This plate is the bottom and the all-round bumper of a 600 kg warehouse robot's welded chassis, 35 mm above concrete. From its centre, x along travel, it must pass two drive wheels, 200 × 50 mm at (0, ±376), which slide 45 mm outward and drop for removal. Their 90 mm gearboxes reach in to y ±239 and dip 12 mm. Four castors sweep 200 mm circles at (±490, ±311), which shift by up to 7.6 mm as their arms rock. A gearmotor leaves downwards through 145 × 180 at (115, −108) and 94 × 470 at (109, 13), later covered from below. Three 15 kg batteries need M8 patterns, 256 × 120 at (−248, ±336) and 120 × 256 at (495, 45); two trays need M6, 154 × 376 at (−323, 0) and 140 × 376 at (316, 40). Wear strips 110 × 8 mm sit at x 0 and ±267 on both sides. Stay within 1,450 × 980 mm; 100 a year.

The plate takes knocks from pallets and should hold the robot's weight low, so I use S235 steel 9.53 mm thick. At 1,440 × 970 mm, with all its openings, it still weighs about 83 kg, which is useful ballast. The corners are rounded to 67 mm.

Laser cutting makes every opening in one setting. The wheel wells are 204 × 139 mm: 2 mm clear at each end as the wheel drops, and wide enough to slide it off its hub first. A 100 mm notch runs inward from each well, because the gearbox would otherwise touch the plate as it dips. The castor wells are 216 mm across, 8 mm clear of the swept circle, and the rocking takes up nearly all of that. Two overlapping rectangles let the gearmotor down, with seven M4 threads round them for the cover.

The plate is thick enough for M8 threads of seven turns, so batteries and trays need no nuts underneath. The wear strips sit in notches 8 mm deep, flush with the edge, on blind M4 threads drilled into it.

CAD program (CadQuery, mm):

```python
"""Floor plate. The origin is on the concrete, under the plate's centre."""

import cadquery as cq

PLATE = 9.53
SIDES = (-1, 1)
LENGTH, WIDTH, CORNER_R = 1440, 970, 67
FLOOR_Z = 35
STRIP_LEN, STRIP_DEPTH, STRIP_X, STRIP_SCREWS = 110, 8, (-267, 0, 267), (-35, 35)
STRIP_THREAD, STRIP_PITCH, STRIP_THREAD_DEPTH = 4, 0.7, 11
WINCH_WELL = (((41, 190), (-200, -16)), ((60, 158), (-224, 250)))
WINCH_HATCH_SCREWS = [(34, -108), (197, -190), (197, -26), (109, -231), (109, 257), (48, 110), (170, 110)]
WHEEL_D = 200
ROCKER_Y = 317
CASTOR_X = 490
CASTOR_Y = 311
GEARBOX_NOTCH = (100, 225)
WHEEL_WELL = (ROCKER_Y - 9, 447)  # wide enough to draw the wheel off its hub and let it down
BATTERY_BOLTS = [(a * 128, b * 60) for a in SIDES for b in SIDES]
BATTERIES = [(-248, -336, 0), (-248, 336, 0), (495, 45, 90)]
TRAYS = {"Computer tray": ((-323, 0), 178, 400), "Power tray": ((316, 40), 164, 400)}  # middle, length and width


def tray_feet(tray):
    (x, y), length, width = TRAYS[tray]
    return [(x + a * (length / 2 - 12), y + b * (width / 2 - 12)) for a in SIDES for b in SIDES]


def battery_bolts():
    return [(x + (b if turn else a), y + (a if turn else b)) for x, y, turn in BATTERIES for a, b in BATTERY_BOLTS]


def blocks(w, h, points):
    top = cq.Workplane("XY", origin=(0, 0, FLOOR_Z + PLATE))
    return top.pushPoints(points).rect(w, h).extrude(-PLATE)


def windows(w, h, r, points):
    return blocks(w, h, points).edges("|Z").fillet(r)


def strip_hole():
    """A blind thread has its core drilled three pitches deeper."""
    r, core = STRIP_THREAD / 2, (STRIP_THREAD - STRIP_PITCH) / 2
    end = STRIP_THREAD_DEPTH + 3 * STRIP_PITCH
    return (
        cq.Workplane("XY", origin=(0, STRIP_DEPTH - WIDTH / 2, FLOOR_Z + PLATE / 2))
        .polyline([(0, 0), (r, 0), (r, STRIP_THREAD_DEPTH), (core, STRIP_THREAD_DEPTH), (core, end), (0, end + 0.6 * core)])
        .close()
        .revolve(360, (0, 0), (0, 1))
    )


p = windows(LENGTH, WIDTH, CORNER_R, [(0, 0)])
p = p.cut(blocks(STRIP_LEN + 1, 2 * STRIP_DEPTH, [(x, s * WIDTH / 2) for x in STRIP_X for s in SIDES]))
p = p.cut(windows(WHEEL_D + 4, WHEEL_WELL[1] - WHEEL_WELL[0], 6, [(0, s * sum(WHEEL_WELL) / 2) for s in SIDES]))  # wheel wells
p = p.cut(windows(GEARBOX_NOTCH[0], 2 * (ROCKER_Y - GEARBOX_NOTCH[1]), 6, [(0, s * ROCKER_Y) for s in SIDES]))  # the gearbox dips with its wheel
p = p.pushPoints([(a * CASTOR_X, b * CASTOR_Y) for a in SIDES for b in SIDES]).hole(216)  # castor wells
for x, y in WINCH_WELL:
    p = p.cut(windows(x[1] - x[0], y[1] - y[0], 6, [(sum(x) / 2, sum(y) / 2)]))
p = p.pushPoints(WINCH_HATCH_SCREWS).hole(4)
p = p.pushPoints(battery_bolts()).hole(8)
p = p.pushPoints([foot for tray in TRAYS for foot in tray_feet(tray)]).hole(6)

for x in STRIP_X:
    for dx in STRIP_SCREWS:
        drilled = strip_hole().translate((x + dx, 0, 0))
        p = p.cut(drilled).cut(drilled.mirror("XZ"))

result = p
```
